This hub lets a robot thumb rotate in the palm. Measure along its axis from the palm frame's front face. Round the hub a lip of the frame, 25 mm across with a 19.5 mm hole, stands 0.8 mm forward of that face.

Behind that face are a ball bearing (15 mm bore, 0 to 4 mm), a crank with a 16 mm sleeve (4 to 12.6 mm) that delivers up to 4 N·m, and a plain bush (12 mm bore, 12.7 to 15.7 mm).

In front, the thumb's bracket, 10 mm wide, pivots on a 5 mm pin that crosses 11.2 mm forward and 11 mm off the axis. It swings 90°. Its motor screws in from behind along the hub's own axis: nose M8.5 × 0.5, seat 16 mm back, then two 8 mm thrust bearings up to 4.3 mm back. An 8 mm bronze nut, 11 mm long with a 6 mm lug, slides 4.7 mm either way about the pin's level.

A dome of 44 mm inside diameter covers the front. It seats 21.7 mm forward, on two M2 screws 10 mm apart, 6 mm off the axis on the side away from the pin. Wires pass on the bracket's side. The thumb tip presses with 15 N, 150 mm out. 500 a year.

Everything shares one axis, so I turn the hub from 7075, bore it through, then mill the fork. Hard anodising gives the bronze nut a bore to run in.

The thumb tips the hub with 15 N × 0.15 m = 2.25 N·m. Bearing and bush are 12.15 mm apart between centres, so each takes about 185 N from that. The nut that turns the crank also pushes it sideways, 12 mm off the axis and 10.1 mm behind the frame's face: 4 N·m / 0.012 m = 333 N, 222 N of it on the bush and 111 N on the bearing. At worst the bush takes about 407 N and the bearing 296 N. On 12 × 3 mm of bush that is 11 MPa, which bronze bears easily. The rear journal keeps a 1.75 mm wall round the motor's thread.

Between the two journals the shaft is 13.6 mm in diameter, with flats 12.2 mm apart that take the crank's torque. A 2 mm cross pin locks the crank in place. The flats lie outside the 12 mm journal, so that stays round.

Two ears, 2.5 mm thick and 11.1 mm apart, hold flanged bushes for the bracket's pin. A rim 43.9 mm in diameter and 1.5 mm thick closes the dome; its notch lets the wires through. Two M2 threads in the front face hold the dome.

The model, in FreeCAD:

```python
"""Thumb disc, the hub. Its axis is y and its front looks to -y; the palm frame's front face is at y = -14.8."""

import math
import FreeCAD as App
import Part
from FreeCAD import Vector

THUMB_RANGES = ((-28, 48), (0, 90), (0, 48.5), (0, 69.3))
PIN = 2
TIGHT = -0.02
RUNNING = 0.03
PIN_SEAT, LEAD_IN = PIN + TIGHT, 0.3  # for an ISO 8734 dowel; chamfer at the mouth of a seat
PITCHES = {1.6: 0.35, 2: 0.4, 3: 0.5, 8.5: 0.5}  # all fixing threads in metal get medium threadlocker
SWING_BUSH, HUB_BUSH, BUSH_FLANGE = (5, 6, 3, 8), (12, 14, 3, 16), 0.5  # bore, outside, length, flange diameter; flange thickness
EAR = SWING_BUSH[2] - BUSH_FLANGE
THRUST_BEARING, HUB_BEARING = (3, 8, 3.5), (15, 21, 4)  # F3-8M and 6702
FRAME_BACK = -10.8
FRAME_FRONT = -14.8
NUT_BORE = 8 + RUNNING
NUT_SLOT = 6.1
NOSE_D = 8.5
NOSE_END = 3.5
SHIM = (6, 8, 0.2)  # picked from a set to leave 0.02 of end play when the motor is tight on its face
COLLAR_WIDTH = 1
SCREW_COLLAR = NOSE_END + SHIM[2] + THRUST_BEARING[2]
SCREW_SEAT = SCREW_COLLAR + COLLAR_WIDTH + THRUST_BEARING[2]
THUMB_SWING_Y = -26
THUMB_CRANK = 6.7
THUMB_OFFSET = 11
YOKE_NUT = 11
OVERRUN = 0.25
PRONGS = 7
DISC_BACK, DISC_FRONT, HUB_FRONT, HUB_CRANK_Y, HUB_PIN_Y, HUB_END = -16, -17.5, -36.5, -4.7, -7, 1.2
HUB_SEAT = 13.6
HUB_FLATS = 12.2
HUB_RING = HUB_CRANK_Y + NUT_SLOT / 2
HUB_SHOULDER = HUB_RING - BUSH_FLANGE - 0.05
DOME_R = 23.5
DOME_WALL = 1.5
DOME_SCREWS = [(6, -5), (6, 5)]
HUB_FORK = 5.55
X, Y, Z = Vector(1, 0, 0), Vector(0, 1, 0), Vector(0, 0, 1)


def block(x0, x1, y0, y1, z0, z1):
    return Part.makeBox(x1 - x0, y1 - y0, z1 - z0, Vector(x0, y0, z0))


def rounded(box, radius, way):
    """Rounds the edges of a box that run along way."""
    edges = [e for e in box.Edges if e.tangentAt(e.FirstParameter).cross(way).Length < 1e-6]
    return box.makeFillet(radius, edges)


def turned(*corners, at=Vector(0, 0, 0), way=Y):
    """Revolves an outline of (radius, height) about the axis through a point along way, which is y or -y."""
    points = [at + X * r + way * h for r, h in corners]
    return Part.Face(Part.makePolygon(points + points[:1])).revolve(at, way, 360)


def tapped(at, out, d, depth):
    """A blind thread under a face that looks along out, with its core hole three pitches deeper."""
    core, floor = (d - PITCHES[d]) / 2, -depth - 3 * PITCHES[d]
    return turned((0, 0), (d / 2, 0), (d / 2, -depth), (core, -depth), (core, floor), (0, floor), at=at, way=out)


def drive_seat(at, way, floor, mouth):
    """In a row: a motor's M8.5 x 0.5 thread, the bore of two thrust bearings, a wall that centres the screw, and the nut's bore from its floor to its mouth."""
    nose, seat, guide, bore = NOSE_D / 2, THRUST_BEARING[1] / 2, (THRUST_BEARING[0] + RUNNING) / 2, NUT_BORE / 2
    return turned((0, 0), (nose + 0.15, 0), (nose, 0.15), (nose, NOSE_END), (seat, NOSE_END), (seat, SCREW_SEAT), (guide, SCREW_SEAT), (guide, floor), (bore, floor),
                  (bore, mouth - LEAD_IN), (bore + LEAD_IN, mouth), (0, mouth), at=at, way=way)


def nut_room(crank, span):
    """From the joint to either end of a yoke nut's bore."""
    return crank * math.sin(math.radians(span[1] - span[0]) / 2) + YOKE_NUT / 2 + OVERRUN


def nut_slot(y0, y1, slot=PRONGS - 0.5):
    """The slot for a yoke nut's lug, from the drive's axis towards -x."""
    half = NUT_SLOT / 2
    a, b = Vector(0, y0, -half), Vector(-slot, y0, -half)
    c, d = Vector(-slot, y0, half), Vector(0, y0, half)
    end = Part.Arc(b, Vector(-slot - half, y0, 0), c).toShape()
    wire = Part.Wire([Part.makeLine(a, b), end, Part.makeLine(c, d), Part.makeLine(d, a)])
    return Part.Face(wire).extrude(Y * (y1 - y0))


SWING_ROOM = round(nut_room(THUMB_CRANK, THUMB_RANGES[1]), 1)

ear, rim, edge = HUB_FORK + EAR, DOME_R - DOME_WALL - 0.05, -THUMB_OFFSET - 4.5
front, seat, back = HUB_BEARING[0] / 2, HUB_SEAT / 2, HUB_BUSH[0] / 2

corners = [(8.2, DISC_FRONT), (edge, DISC_FRONT), (edge, THUMB_SWING_Y - 3), (-6, HUB_FRONT), (8.2, HUB_FRONT)]
points = [Vector(x, y, -ear) for x, y in corners]
hub = Part.Face(Part.makePolygon(points + points[:1])).extrude(Z * 2 * ear)
corner = Vector(edge, THUMB_SWING_Y - 3, 0)
hub = hub.makeFillet(4, [e for e in hub.Edges if e.CenterOfMass.distanceToPoint(corner) < 1e-4])
hub = hub.common(rounded(block(edge, 10, HUB_FRONT, 0, -ear, ear), 2, X))

hub = hub.fuse(turned(
    (0, DISC_FRONT), (rim, DISC_FRONT), (rim, DISC_BACK), (9.4, DISC_BACK), (9.4, FRAME_FRONT - 0.3), (8.5, FRAME_FRONT - 0.3), (8.5, FRAME_FRONT), (front, FRAME_FRONT),
    (front, FRAME_BACK - LEAD_IN), (front - LEAD_IN, FRAME_BACK), (seat, FRAME_BACK), (seat, HUB_SHOULDER - 0.9), (back, HUB_SHOULDER - 0.1),
    (back, HUB_END - LEAD_IN), (back - LEAD_IN, HUB_END), (0, HUB_END))).removeSplitter()

hub = hub.cut(block(-10, 10, FRAME_BACK, HUB_END, -10, -HUB_FLATS / 2))
hub = hub.cut(block(-10, 10, FRAME_BACK, HUB_END, HUB_FLATS / 2, 10))
hub = hub.cut(block(-30, -6, HUB_FRONT, DISC_FRONT, -HUB_FORK, HUB_FORK))
hub = hub.cut(rounded(block(-30, edge, DISC_FRONT, DISC_BACK, -9, 9), 2.5, Y))  # notch for the thumb's wires
hub = hub.cut(Part.makeCylinder(PIN_SEAT / 2, 10, Vector(0, HUB_PIN_Y, 0)))

joint = HUB_END - THUMB_SWING_Y
hub = hub.cut(drive_seat(Vector(0, HUB_END, 0), -Y, joint - SWING_ROOM, joint + SWING_ROOM))
hub = hub.cut(nut_slot(THUMB_SWING_Y - SWING_ROOM, THUMB_SWING_Y + SWING_ROOM))
hub = hub.cut(Part.makeCylinder((SWING_BUSH[1] + TIGHT) / 2, 2 * ear, Vector(-THUMB_OFFSET, THUMB_SWING_Y, -ear)))
for x, z in DOME_SCREWS:
    hub = hub.cut(tapped(Vector(x, HUB_FRONT, z), -Y, 2, 7))

result = hub.removeSplitter()
Part.show(result)
```
